Each of our four shelves is bolted between two uprights, and the gap left at one end varies from 0.5 to 1.5 mm with the build. Something must fill it so that the screws don't pull the uprights out of line. Datum: the shelf's upper face, at the middle of its end. The shelf's upturned end lip is flat from 3 to 19 mm above that face; below 3 mm it bends away. Four M5 screws pass through lip and gap into the upright, 11 mm up, at x ±50 and ±62. Lip and upright are painted aluminium. The shelf's weight rests on a bar underneath, so the joint here only clamps. The upright is 210 wide. Fitters choose what suits the gap they find. 4,000 a year, indoors.

The gap differs from robot to robot, so one pattern is cut from several sheet thicknesses between 0.5 and 1.5 mm; 1 mm is the nominal one. Laser cutting changes thickness without a new tool.

Sheet 5052 suits painted aluminium on both sides: where a screw scratches the paint, the strip adds no second metal to corrode it. It also doesn't creep under the screws as a plastic strip would.

It is 16 mm high, exactly the flat part of the lip, so it never rides on the bend and doesn't show above the edge. At 144 mm long it reaches 10 mm beyond the outer screws' centres and backs all four, so tightening one doesn't tilt the lip. The holes are 5.5 mm and closed, which keeps the strip in place once the first screw is in. Corners are rounded to 2 mm for the fitter's fingers.

The part in CadQuery (millimetres):

```python
"""Shelf shim, drawn lying flat: the origin is the middle of its face on the upright, 11 mm above the shelf's upper face; y points up, z toward the lip."""

import cadquery as cq

CLEAR = {2: 2.4, 3: 3.4, 4: 4.5, 5: 5.5, 6: 6.6, 8: 9}  # ISO 273, medium
SHIM_T, SHIM_H = 1, 16  # thickness picked from 0.5 to 1.5 to fill the gap between lip and upright
FIXING_X = (-62, -50, 50, 62)
CARRIER_W = 144

shim = (
    cq.Workplane("XY")
    .box(CARRIER_W, SHIM_H, SHIM_T, centered=(True, True, False))
    .edges("|Z")
    .fillet(2)
    .faces(">Z")
    .workplane(origin=(0, 0, SHIM_T))
    .pushPoints([(x, 0) for x in FIXING_X])
    .hole(CLEAR[5])
)

result = shim
```
